Where the rope of a wearable lifting aid leaves its plastic housing, it needs a guide that neither cuts it nor wears.

- Rope: 2.5 mm braid, up to 320 N, running at about 1 m/s when unloaded.
- Outside, the rope leaves square to the wall. Inside, it turns up to 39° sideways toward a spool, whose axis is 49.4 mm from the middle of the wall.
- Seat: a round hole of 7.6 mm, split at its middle between two housing halves that close on the part. The wall is 2.5 mm thick and leans 3°.
- The part must stay in the wall whichever way the rope pushes it.
- Inside, keep at least 37 mm from the spool's axis.
- A soft stopper of 11 mm diameter on the rope comes to rest against the outer end.
- Sweat and dust, 0 to 50 °C.
- 4,000 a year.

At full load the bend pushes sideways with 2 × 320 × sin 19.5° = 214 N, and the rope saws over the same spot all day. Plastic would groove, so this is stainless. 303 turns most cleanly from bar, but the sulphur that makes it do so also lets salt sweat pit it, and a pitted trumpet would fray the rope. So the bar must be 316L, which turns more slowly but stands sweat.

The bore is 3.5 mm, 1 mm over the rope. Toward the spool it opens in a trumpet of 10 mm radius, four rope diameters, that turns through 41°. The rope at 39° therefore leaves the curve before it reaches the rim. That arc sets the length inside: the end lies 4.5 mm from the middle of the wall, well clear of the spool. Outside, a 1 mm radius is enough, because the rope leaves straight.

A groove of 7.5 mm diameter sits in the split hole, between flanges of 9.5 mm. It is 3.2 mm wide, since a 2.5 mm wall leaning 3° takes up 3.0 mm across the flanges.

The model, in CadQuery:

```python
"""Rope eyelet."""

from math import radians, sin, sqrt
import cadquery as cq

EYELET_D, EYELET_FLANGE_D, EYELET_BORE, EYELET_NECK, EYELET_LIP, EYELET_MOUTH = 7.5, 9.5, 3.5, 3.2, 1.5, 1
EYELET_FLARE = (10, 41)  # radius and angle of its trumpet, on which the rope turns up to 39 degrees toward the drum
EYELET_OUTER = EYELET_NECK / 2 + EYELET_LIP
EYELET_THROAT = EYELET_OUTER - EYELET_MOUTH
EYELET_INNER = round(EYELET_THROAT - EYELET_FLARE[0] * sin(radians(EYELET_FLARE[1])), 1)

bore, neck, flange, half, flare = EYELET_BORE / 2, EYELET_D / 2, EYELET_FLANGE_D / 2, EYELET_NECK / 2, EYELET_FLARE[0]
bell = (bore + flare - sqrt(flare ** 2 - (EYELET_THROAT - EYELET_INNER) ** 2), EYELET_INNER)
eyelet = (
    cq.Workplane("XZ")
    .moveTo(*bell)
    .lineTo(flange, EYELET_INNER)
    .lineTo(flange, -half)
    .lineTo(neck, -half)
    .lineTo(neck, half)
    .lineTo(flange, half)
    .lineTo(flange, EYELET_OUTER)
    .lineTo(bore + EYELET_MOUTH, EYELET_OUTER)
    .tangentArcPoint((bore, EYELET_THROAT), relative=False)
    .tangentArcPoint(bell, relative=False)
    .close()
    .revolve(360, (0, 0, 0), (0, 1, 0))
)

result = eyelet
```
